A pool robot looks ahead with a potted ultrasonic transducer, 18 mm in diameter, and this part carries it in the nose and finishes the opening round it. Taking the nose's surface as datum, a nearly flat, upright field about 110 x 40 mm, there is an opening of 56 x 25 mm and the surface round it can be recessed by 1.5 mm; the transducer comes from behind, its two ears with 3.2 mm holes 40 mm apart rest on a plane 15 mm behind the surface, and its face reaches 12 mm ahead of them. The nose is flooded, so no pressure acts across it; 30,000 a year are needed, and the sound must not be damped.

Any plastic in front of the transducer would reflect part of the sound. The bore therefore runs right through, and the transducer looks into open water from 3 mm behind the nose's surface.

The plate is 100 x 35 mm with round ends and covers the opening's edge by at least 5 mm all round, for the glue. It fills the 1.5 mm recess and stands 1 mm proud. Inside a 4 mm border the face is sunk by 0.5 mm.

A tube with an 18.1 mm bore and 2 mm walls reaches back to the ears' plane and centres the transducer. Beside it stand two 6 mm bosses, 40 mm apart, for 2.9 mm screws.

It is moulded in dark polycarbonate. Tube and bosses thicken toward the front, so the part draws forward.

The part in build123d (millimetres):

```python
"""Sonar window. x points forward and z up, from the robot's origin: the nose's surface lies at about x = 189,
the ears' plane at x = 174, and the transducer's axis at y = 0, z = 170."""

import functools
import math
from build123d import *

WALL = 3
HULL = [
    [(-227, 0, 25), (-226, 0, 50), (-222, 0, 72), (-213, 0, 94), (-209, 0, 107), (-204, 0, 120), (-198, 0, 135), (-191, 0, 156), (-184, 0, 174), (-176, 0, 196), (-162, 0, 235)],
    [(-227, 62, 25), (-226, 63, 50), (-220, 61, 72), (-211, 60, 94), (-207, 58, 107), (-201, 56, 119), (-196, 54, 135), (-187, 49, 156), (-181, 45, 174), (-172, 41, 196), (-156, 34, 235)],
    [(-229, 107, 25), (-228, 107, 51), (-223, 106, 71), (-204, 106, 98), (-198, 101, 109), (-191, 96, 121), (-183, 89, 137), (-174, 79, 157), (-167, 74, 174), (-159, 68, 196), (-143, 58, 235)],
    [(-229, 129, 25), (-228, 130, 51), (-223, 130, 70), (-198, 126, 88), (-184, 121, 104), (-173, 114, 119), (-163, 105, 137), (-152, 92, 158), (-147, 89, 175), (-139, 85, 196), (-125, 75, 235)],
    [(-240, 162, 25), (-239, 161, 50), (-233, 156, 71), (-193, 144, 83), (-168, 130, 97), (-153, 119, 114), (-139, 110, 135), (-127, 102, 160), (-123, 98, 176), (-118, 93, 197), (-110, 86, 235)],
    [(-155, 176, 25), (-117, 170, 55), (-87, 152, 87), (-72, 137, 107), (-69, 131, 118), (-69, 125, 132), (-70, 118, 147), (-71, 111, 164), (-72, 109, 179), (-73, 106, 199), (-74, 101, 235)],
    [(-37, 181, 25), (-28, 172, 66), (-25, 151, 97), (-27, 138, 116), (-28, 132, 125), (-29, 125, 138), (-29, 119, 152), (-29, 115, 167), (-29, 112, 183), (-29, 110, 201), (-29, 106, 235)],
    [(47, 180, 25), (48, 171, 78), (48, 151, 113), (49, 138, 130), (50, 132, 139), (50, 126, 151), (50, 122, 164), (50, 119, 176), (50, 117, 190), (50, 116, 205), (50, 112, 235)],
    [(140, 180, 25), (128, 170, 83), (114, 152, 127), (111, 138, 146), (112, 131, 154), (113, 123, 166), (114, 117, 179), (114, 113, 193), (115, 111, 203), (115, 109, 213), (116, 108, 235)],
    [(243, 164, 25), (245, 164, 84), (226, 157, 125), (179, 143, 155), (158, 133, 161), (150, 122, 171), (147, 113, 184), (144, 108, 197), (142, 103, 207), (140, 100, 215), (137, 97, 235)],
    [(233, 131, 25), (231, 132, 84), (226, 132, 114), (207, 129, 136), (192, 122, 152), (178, 113, 168), (165, 107, 183), (156, 105, 197), (154, 102, 205), (151, 99, 215), (147, 94, 235)],
    [(233, 105, 25), (231, 106, 84), (226, 103, 116), (215, 100, 137), (206, 99, 154), (195, 97, 168), (181, 97, 183), (171, 96, 197), (168, 94, 205), (164, 91, 215), (158, 88, 235)],
    [(233, 85, 25), (231, 85, 84), (228, 82, 116), (217, 80, 136), (211, 81, 151), (206, 81, 167), (194, 83, 182), (187, 83, 196), (182, 82, 204), (178, 80, 214), (170, 76, 235)],
    [(233, 59, 25), (231, 59, 84), (229, 58, 116), (218, 55, 135), (215, 54, 149), (212, 54, 165), (205, 56, 181), (200, 54, 194), (195, 53, 203), (189, 51, 212), (181, 48, 235)],
    [(233, 28, 25), (231, 28, 84), (229, 28, 116), (220, 27, 135), (216, 27, 149), (212, 27, 165), (207, 27, 181), (204, 27, 195), (200, 27, 203), (194, 26, 212), (186, 25, 235)],
    [(233, 0, 25), (231, 0, 84), (229, 0, 116), (219, 0, 135), (216, 0, 149), (212, 0, 165), (207, 0, 181), (203, 0, 195), (199, 0, 203), (193, 0, 212), (185, 0, 235)],
]
SCOOP_BACK = [((189, 0, 168), 0, -0.02), ((189, 0, 192), -0.05, -1.1), ((189, 32, 190), -0.5, -1.1), ((189, 56, 168), -0.7, -0.2)]
SCOOP_FLOOR = [((189, 0, 149), 0, -2), ((178, 103, 179), 0.7, -1.57)]
SCOOP_BLEND, RIDGE_BLEND = 9, 5
RECESS = 1.5  # depth of the plate's seat in the nose
SMALL_PILOT = 2.3
SMALL_BOSS = 6
SONAR_Z, SONAR_SIZE, SONAR_D, SONAR_BACK, SONAR_SCREWS = 170, (100, 35), 18, 174, 20


def slope(degrees):
    return math.tan(math.radians(degrees))


def cone(start, way, length, d, draft=0.0):
    """A pin of diameter d at its start, which narrows by the draft along its way."""
    at, end = Plane(start, z_dir=way), d / 2 - length * slope(draft)
    return Solid.make_cone(d / 2, end, length, at) if draft else Solid.make_cylinder(d / 2, length, at)


def outline(points, radius=0):
    """A flat face through corners (u, v), or (u, v, radius)."""
    face = Face(Wire.make_polygon([p[:2] for p in points]))
    for p in points:
        if r := p[2] if len(p) > 2 else radius:
            face = face.fillet_2d(r, [face.vertices().sort_by_distance((*p[:2], 0))[0]])
    return face


def along_x(face, x0, x1):
    return Solid.extrude(Plane.YZ.offset(x0) * face, (x1 - x0, 0, 0))


def halved(points, closed=False):
    """The control polygon of the same cubic spline with twice as many points."""
    n, out = len(points), []
    for k, p in enumerate(points):
        inner = closed or 0 < k < n - 1
        out.append((points[k - 1] + p * 6 + points[(k + 1) % n]) / 8 if inner else p)
        if closed or k < n - 1:
            out.append((p + points[(k + 1) % n]) / 2)
    return out


def spline(points):
    """A cubic spline with these control points."""
    spans = len(points) - 3
    return Edge.make_bspline(points, [0, 0, 0, *range(spans + 1), spans, spans, spans], 3)


def lesser(a, b, blend):
    """The lesser of two sizes, rounded off where they are within blend of each other."""
    return min(a, b) - max(blend - abs(a - b), 0) ** 2 / (4 * blend)


def scooped(p):
    """A point of the flanks, set back into the scoop."""
    back, floor = ([x + dy * (abs(p.Y) - y) + dz * (p.Z - z) for (x, y, z), dy, dz in planes] for planes in (SCOOP_BACK, SCOOP_FLOOR))
    back = functools.reduce(lambda a, b: lesser(a, b, SCOOP_BLEND), back)
    front = -lesser(-back, lesser(-floor[0], -floor[1], SCOOP_BLEND), SCOOP_BLEND)
    return Vector(lesser(p.X, front, max(RIDGE_BLEND, (p.Z - 165) / 2)), p.Y, p.Z)  # the ridge softens toward the top


@functools.cache
def flanks(depth=0.0):
    """The solid inside the robot's flanks and nose, depth under their surface."""
    columns = [[Vector(p) for p in c] for c in HULL]
    columns += [[Vector(p.X, -p.Y, p.Z) for p in c] for c in columns[-2:0:-1]]
    rings = [halved(ring, True) for ring in zip(*(halved(halved(c)) for c in columns))]
    rings = [[*ring[:15], *map(scooped, halved(ring, True)[30:91]), *ring[46:]] for ring in rings]  # finer round the nose
    wires, last, n = [], len(rings) - 1, len(rings[0])
    for j, ring in enumerate(rings):
        points = []
        for k, p in enumerate(ring):
            inward = (ring[(k + 2) % n] - ring[k - 2]).cross(rings[min(j + 1, last)][k] - rings[max(j - 1, 0)][k]).normalized()
            bay = min(max(min(p.Z - 110, 70 - p.X) / 30, 0), 1)  # matters only at depths over 3.5, which this part does not use
            points.append(p + (inward if 0 < j < last else Vector(inward.X, inward.Y, 0)) * (depth - max(depth - WALL - 0.5, 0) * (1 - bay)))
        start = (points[-1] + points[0] * 4 + points[1]) / 6
        wires.append(Wire([spline([start, (points[0] * 2 + points[1]) / 3, *points[1:], (points[0] * 2 + points[-1]) / 3, start])]))
    return Solid.make_loft(wires)


def rounded(x0, x1, y0, y1, r, grow=0.0):
    return outline([(x0 - grow, y0 - grow), (x1 + grow, y0 - grow), (x1 + grow, y1 + grow), (x0 - grow, y1 + grow)], max(r + grow, 0.3) if r else 0)


def sonar_outline(grow=0.0, size=SONAR_SIZE):
    return rounded(-size[0] / 2, size[0] / 2, SONAR_Z - size[1] / 2, SONAR_Z + size[1] / 2, size[1] / 2 - 0.5, grow)


forward = lambda y, x0, x1, d, draft=0.0: cone((x0, y, SONAR_Z), (x1 - x0, 0, 0), abs(x1 - x0), d, draft)
with BuildPart() as window:
    add((flanks(-1) & along_x(sonar_outline(), 170, 210)).cut(flanks(RECESS)))
    add(along_x(sonar_outline(-4), 170, 210).cut(flanks(-0.5)), mode=Mode.SUBTRACT)
    add([tube & flanks(0.5) for tube in (forward(0, SONAR_BACK, 200, SONAR_D + 4, -0.6), *(forward(s * SONAR_SCREWS, SONAR_BACK, 200, SMALL_BOSS, -0.6) for s in (1, -1)))])
    add([forward(0, SONAR_BACK, 200, SONAR_D + 0.1, -0.55), *(forward(s * SONAR_SCREWS, SONAR_BACK, 185, SMALL_PILOT + 0.05, 0.55) for s in (1, -1))], mode=Mode.SUBTRACT)

result = window.part
```
